The exhaust pipe of a benchtop coater leaves through a steel bracket at the rear. It needs a sleeve that fixes it there, 40 a year.

Datum: the pipe's axis and the bracket's outer face, outward positive, in mm. The bracket is 3 thick with a 52.5 hole and four M4 nuts behind it, on radius 33.5 at 45°. Bends and a neighbouring port leave a flat seat of radius 40.

The pipe is polypropylene, 38.1 across, and runs through to +141. At -25 it steps up to 40, and the sleeve has to meet that step, where the two are joined for good. From +91 outward the pipe stays bare for a 1.5 inch hose.

The pipe itself carries the solvent vapour and condensate, so the sleeve needn't seal. It takes the hose's weight and tugs by hand, and solvent from wiping, at 15 to 35 °C.

Since the pipe is polypropylene, I turn the sleeve from PP as well. The two can then be joined by a hot-gas weld round the step at -25, and PP bears the solvents.

A hose that is tugged sideways tries to tilt the pipe. The sleeve therefore holds it over 115 mm, from -25 to +90, on both sides of the bracket, and stops just short of the hose's seat. The bore is 38.2, a sliding fit on the pipe.

The collar is 52 across and fills the bracket's hole with 0.25 play all round. The flange is 78 across, 1 mm inside the flat seat, and 10 thick, as PP is much softer than the steel under it. Four 4.5 mm holes take the M4 screws; their heads clear the collar by almost 4 mm. Outside, the collar runs to +60, then tapers to a 46 mm neck with a bevelled end.

The model, in OpenSCAD:

```openscad
// Exhaust stub. Carries the duct through the bracket; the flange bears on z = 0.

$fn = 96;

CLEAR_M4 = 4.5;
EXHAUST_D = 38.1;
EXHAUST_COLLAR_D = 52;
STUB_COLLAR_L = 60;
STUB_NECK_D = 46;
STUB_L = 90;
STUB_BORE = EXHAUST_D + 0.1;
STUB_PILOT_L = 25;
EXHAUST_FLANGE_D = 78;
EXHAUST_FLANGE_T = 10;
EXHAUST_SCREW_R = 33.5;

COLLAR_FILLET = 2;
COLLAR_TAPER_L = 5;
eps = 0.01;

bore = STUB_BORE / 2;
neck = STUB_NECK_D / 2;
collar = EXHAUST_COLLAR_D / 2;
flange = EXHAUST_FLANGE_D / 2;

// The rounded corner between the collar and its taper.
taper = atan2(collar - neck, COLLAR_TAPER_L);
fillet_z = STUB_COLLAR_L - COLLAR_FILLET * tan(taper / 2);
collar_corner = [
    for (k = [0:8])
        [collar - COLLAR_FILLET + COLLAR_FILLET * cos(taper * k / 8),
         fillet_z + COLLAR_FILLET * sin(taper * k / 8)]
];

// A half section (r, z) to revolve about z.
module section() {
    polygon(concat(
        [[bore, -STUB_PILOT_L], [collar, -STUB_PILOT_L], [collar, 0],
         [flange, 0], [flange, EXHAUST_FLANGE_T], [collar, EXHAUST_FLANGE_T]],
        collar_corner,
        [[neck, STUB_COLLAR_L + COLLAR_TAPER_L], [neck, STUB_L - 4],
         [bore + 1, STUB_L], [bore, STUB_L]]
    ));
}

module ring(radius, count, start = 0) {
    for (k = [0:count - 1])
        rotate([0, 0, start + 360 * k / count])
            translate([radius, 0, 0])
                children();
}

difference() {
    rotate_extrude() section();

    ring(EXHAUST_SCREW_R, 4, 45)
        translate([0, 0, -eps])
            cylinder(d = CLEAR_M4, h = EXHAUST_FLANGE_T + 2 * eps);
}
```
